- Carries a robot arm's first servo on the wearer's right shoulder, over a foam pad.
- Datum: middle of the servo axes' line; x outboard, y forward, z up, in mm.
- Servo: centre x 174, axis along x, leaned back 22°, tail 52 below. Plates on its front and rear, 48.2 over both and each adjustable by 0.2 in or out, have M3 threads 24 and 40 below the axis, at x 166 and 182.
- Its 30 wide fork swings ±90° about the axis.
- Rear yoke: face at x 114; tenon 11 by 35, 3 high, 15° taper; M4 threads at y −34, z −99, −111, −123.
- Front collar: M4 hinge pin from x 114, y 174, z −71 down the chest at 55°; its knuckles span 8.3–16.7 and 26.3–34.7 from there.
- One M4 screw from inside the vest, near x 118, y 154, z −73.
- Two 4 mm leads need tying beside the servo, each together with the 4 mm cores that run round it.
- Neck: stay outside x 80.
- Load: 8.4 N m, any direction, the stall torque of each of the arm's two shoulder servos. Two a year.

One piece has to follow a shoulder, hold a servo, and meet a yoke and a hinge at different angles. Sintered PA12 does that without a mould, which two a year wouldn't repay.

The base is a 7 mm deck, 98 mm wide, that runs straight under the servo and then bends over the shoulder at 100 mm radius. Two 7 mm walls take the servo's plates between them. A sideways 8.4 N m loads their eight screws most: 8.4 / (8 × 0.0113) = 93 N each. The walls end 17 mm below the axis, because the fork swings down to 15.

The rear leg is 18 mm thick, with a socket for the yoke's tenon so that its three screws aren't sheared. The front leg has three knuckles, round in front so that the collar swings out, with a heel behind that stops it when shut. A slot keeps the pin's nut from turning. A 14 mm post with an M4 insert reaches down to the vest. Paired slots in the deck take the cable ties.

The part in FreeCAD (millimetres):

```python
"""Right pedestal. An arch over the shoulder, with two walls for the pitch servo and a leg at each end."""

import FreeCAD as App
import Part
from FreeCAD import Vector
from math import cos, pi, radians, sin, tan

BASE_X = 174
LEAN = 22  # the pedestals lean back with the slope of the shoulders
SERVO_W = 40.2
BIG_TAIL = 52
CLEAR = {2: 2.4, 2.5: 2.9, 3: 3.4, 4: 4.5}  # clearance holes
LOCK_NUT_H = 4.2
INSERT_M4 = (5, 8)
SHEET, BEND_R = 2, 2
FRAME_OUT = SERVO_W / 2 + BEND_R + SHEET
WALL_SCREWS = [(y, z) for y in (-24, -40) for z in (-8, 8)]
DECK_T, DECK_IN, DECK_OUT, DECK_REAR = 7, 93, 191, -42
ARCH_AT, ARCH_R, COLLAR_SLOPE = 45, 100, 55
WALL_T, WALL_TOP, WALL_SHOULDER, WALL_TOE = 7, -17, 136, 100
LEG_IN, LEG_T, LEG_FOOT, BAR_T, FRONT_LEG_L = 114, 18, -135, 16, 42
YOKE_SCREWS = (-99, -111, -123)
TENON, TENON_H, TENON_TAPER, TENON_PLAY = (11, 35), 3, 15, 0.1  # round each row of three screws
HINGE_R = BAR_T / 2
HINGE_PLAY = 0.3
HINGE_NOTCH, HINGE_HOLE = HINGE_R + HINGE_PLAY, 4 + HINGE_PLAY
NUT_SLOT, NUT_SLOT_W = LOCK_NUT_H + 0.2, 7.4
LEG_KNUCKLES = ((0, 8), (17, 26), (35, FRONT_LEG_L))
ANCHOR_AT, ANCHOR_LEAN = (118, -10, -25.9), (0.19, -0.02, 1)  # each pedestal is screwed to the vest's front, which unzips between the two
ANCHOR_D = 14
ANCHOR_L = 22
TIE_SLOT, DECK_TIE_AT, DECK_TIE_W = (1.6, 3.4), (148, 18.4), 8.2  # through the deck, round a lead and the cores that run round the pitch servo
LEANED = App.Placement(Vector(0, 0, 0), App.Rotation(Vector(1, 0, 0), LEAN))
ARCH_CENTRE, ARCH_SWEEP = (ARCH_AT, -BIG_TAIL - ARCH_R), LEAN + COLLAR_SLOPE


def yz(x):
    return App.Placement(Vector(x, 0, 0), App.Rotation(Vector(1, 1, 1), 120))


def xz(y):
    return App.Placement(Vector(0, y, 0), App.Rotation(Vector(1, 0, 0), 90))


def on_arch(radius, angle):
    return ARCH_CENTRE[0] + radius * sin(radians(angle)), ARCH_CENTRE[1] + radius * cos(radians(angle))


CHEST = LEANED * App.Placement(Vector(0, *on_arch(ARCH_R, ARCH_SWEEP)), App.Rotation(Vector(1, 0, 0), -ARCH_SWEEP))  # y runs down the chest, z out of it
YOKE_END = App.Placement(Vector(LEG_IN, DECK_REAR + BAR_T / 2, YOKE_SCREWS[1]), App.Rotation(Vector(1, 1, 1), 120))
HINGE = App.Placement(Vector(LEG_IN, 0, -HINGE_R), App.Rotation(Vector(1, 1, 1), 240))  # from the chest; z runs down the pin


def bore(d, depth, at, along):
    return Part.makeCylinder(d / 2, depth, at, along)


def outline(place, points):
    """A polygon; a third number rounds that corner."""
    corners = [Vector(p[0], p[1], 0) for p in points]
    turns = []
    for i, p in enumerate(points):
        corner = corners[i]
        if len(p) > 2:
            radius = p[2]
            back = (corners[i - 1] - corner).normalize()
            ahead = (corners[(i + 1) % len(corners)] - corner).normalize()
            half = back.getAngle(ahead) / 2
            middle = corner + (back + ahead).normalize() * (radius / sin(half) - radius)
            reach = radius / tan(half)
            turns.append((corner + back * reach, middle, corner + ahead * reach))
        else:
            turns.append((corner,))
    edges = []
    for i, turn in enumerate(turns):
        edges.append(Part.LineSegment(turns[i - 1][-1], turn[0]).toShape())
        if len(turn) > 1:
            edges.append(Part.Arc(*turn).toShape())
    face = Part.Face(Part.Wire(edges))
    face.Placement = place
    return face


def rounded(place, size, radius):
    x, y = size[0] / 2, size[1] / 2
    return outline(place, [(-x, -y, radius), (x, -y, radius), (x, y, radius), (-x, y, radius)])


def tenon(place, play=0):
    """It tapers into its socket, so that the screws carry no shear."""
    depth = TENON_H + play
    inset = depth * tan(radians(TENON_TAPER))
    root = rounded(place, [size + 2 * play for size in TENON], 3)
    tip = rounded(place * App.Placement(Vector(0, 0, depth), App.Rotation()), [size + 2 * play - 2 * inset for size in TENON], 3 - inset)
    return Part.makeLoft([root.OuterWire, tip.OuterWire], True, True)


def arch_band(place, top, thickness, rear, sweep):
    """A strip that runs straight from rear and then follows the shoulder's arch."""
    outer, inner = ARCH_R - top, ARCH_R - top - thickness
    edges = Part.makePolygon([
        Vector(*on_arch(outer, 0)),
        Vector(rear, ARCH_CENTRE[1] + outer),
        Vector(rear, ARCH_CENTRE[1] + inner),
        Vector(*on_arch(inner, 0)),
    ]).Edges
    edges.append(Part.Arc(*[Vector(*on_arch(inner, a)) for a in (0, sweep / 2, sweep)]).toShape())
    edges.append(Part.LineSegment(Vector(*on_arch(inner, sweep)), Vector(*on_arch(outer, sweep))).toShape())
    edges.append(Part.Arc(*[Vector(*on_arch(outer, a)) for a in (sweep, sweep / 2, 0)]).toShape())
    face = Part.Face(Part.Wire(edges))
    face.Placement = place
    return face


def knuckles(spans):
    """Round in front, so that the collar half swings out; the heel behind stops it when shut."""
    section = [(-HINGE_NOTCH, 0), (HINGE_R, 0, HINGE_R), (HINGE_R, -HINGE_R - 1), (HINGE_NOTCH, -BAR_T), (-HINGE_NOTCH, -BAR_T)]
    points = [(LEG_IN - p[0], *p[1:]) for p in section]
    return [outline(CHEST * xz(top), points).extrude(chest_down * (foot - top)) for top, foot in spans]


slope = LEANED.Rotation.multVec(Vector(0, 1, 0))
chest_down = CHEST.Rotation.multVec(Vector(0, 1, 0))
chest_out = CHEST.Rotation.multVec(Vector(0, 0, 1))

deck = arch_band(LEANED * yz(DECK_IN), 0, DECK_T, -80, ARCH_SWEEP).extrude(Vector(DECK_OUT - DECK_IN, 0, 0))
plan = [(DECK_IN, DECK_REAR + 7, 6), (LEG_IN - 4, DECK_REAR, 10), (LEG_IN + LEG_T + 8, DECK_REAR, 20), (DECK_OUT, DECK_REAR + 13, 12),
        (DECK_OUT, 115, 70), (LEG_IN + LEG_T + 8, 185), (DECK_IN, 185)]
deck = deck.common(outline(App.Placement(Vector(0, 0, -200), App.Rotation()), plan).extrude(Vector(0, 0, 400)))

solids, holes = [], []
wall = [(WALL_TOE, -BIG_TAIL - 1), (DECK_OUT, -BIG_TAIL - 1), (DECK_OUT, WALL_TOP, 2), (WALL_SHOULDER, WALL_TOP, 6), (WALL_TOE, -BIG_TAIL + 1)]
for u in (-FRAME_OUT, FRAME_OUT + WALL_T):
    solids.append(outline(LEANED * xz(u), wall).extrude(slope * -WALL_T))
# lead-in for the servo's side frames
mouth = [(k * (FRAME_OUT + wider), WALL_TOP - lower) for k, wider, lower in ((1, 0, 1), (1, 1, 0), (-1, 1, 0), (-1, 0, 1))]
holes.append(outline(LEANED * yz(0), mouth).extrude(Vector(DECK_OUT, 0, 0)))
leg = [(DECK_REAR, -77), (DECK_REAR, LEG_FOOT, 3), (DECK_REAR + 22, LEG_FOOT, 6), (DECK_REAR + 22, -104, 40), (10, -62), (10, -56)]
solids.append(outline(yz(LEG_IN), leg).extrude(Vector(LEG_T, 0, 0)))
flare = [(LEG_IN + LEG_T + x, *rest) for x, *rest in ((-1, -77), (12, -77), (12, -79), (0.1, -82, 10), (0.1, -93), (-1, -93))]
solids.append(outline(xz(DECK_REAR + 1), flare).extrude(slope * 32))

# the front leg carries the collar's hinge, a slot for its nut, and a post to the vest
inner, outer = LEG_IN + HINGE_NOTCH, LEG_IN + LEG_T
gusset = [(-16, -DECK_T), (-6, -BAR_T, 6), (0, -BAR_T), (0, -DECK_T)]
solids.append(outline(CHEST * yz(outer), gusset).extrude(Vector(-LEG_T - HINGE_NOTCH, 0, 0)))
front_leg = [(inner, 0), (outer, 0), (outer, FRONT_LEG_L, 4), (inner, FRONT_LEG_L)]
solids.append(outline(CHEST, front_leg).extrude(chest_out * -BAR_T))
anchor = CHEST.multVec(Vector(*ANCHOR_AT))
anchor_dir = CHEST.Rotation.multVec(Vector(*ANCHOR_LEAN))
solids.append(bore(ANCHOR_D, ANCHOR_L, anchor, anchor_dir))
holes.append(bore(*INSERT_M4, anchor, anchor_dir))
holes.append(bore(4, INSERT_M4[1] + 2, anchor, anchor_dir))
solids += knuckles(LEG_KNUCKLES)
holes.append(bore(HINGE_HOLE, FRONT_LEG_L + 4, CHEST.multVec(Vector(LEG_IN, FRONT_LEG_L, -HINGE_R)), chest_down * -1))
flat, corner = NUT_SLOT_W / 2, NUT_SLOT_W / 2 / cos(pi / 6)
slot = [(corner, 0), (corner / 2, flat), (-BAR_T, flat), (-BAR_T, -flat), (corner / 2, -flat)]
holes.append(outline(CHEST * HINGE, slot).extrude(chest_down * NUT_SLOT))
holes.append(tenon(YOKE_END, TENON_PLAY))
for z in YOKE_SCREWS:
    holes.append(bore(CLEAR[4], LEG_T, Vector(LEG_IN, DECK_REAR + BAR_T / 2, z), Vector(1, 0, 0)))
for v, x in WALL_SCREWS:
    holes.append(bore(CLEAR[3], 80, LEANED.multVec(Vector(BASE_X + x, -40, v)), slope))
# two slots for each cable tie
for j in (-1, 1):
    for k in (-1, 1):
        y = j * DECK_TIE_AT[1] + k * (DECK_TIE_W + TIE_SLOT[0]) / 2
        tie = Part.makeBox(TIE_SLOT[1], TIE_SLOT[0], DECK_T, Vector(DECK_TIE_AT[0] - TIE_SLOT[1] / 2, y - TIE_SLOT[0] / 2, -BIG_TAIL - DECK_T))
        holes.append(tie.transformed(LEANED.toMatrix()))

pedestal = deck
for solid in solids:
    pedestal = pedestal.fuse(solid).removeSplitter()
for hole in holes:
    pedestal = pedestal.cut(hole)

result = pedestal.removeSplitter()
Part.show(result)
```
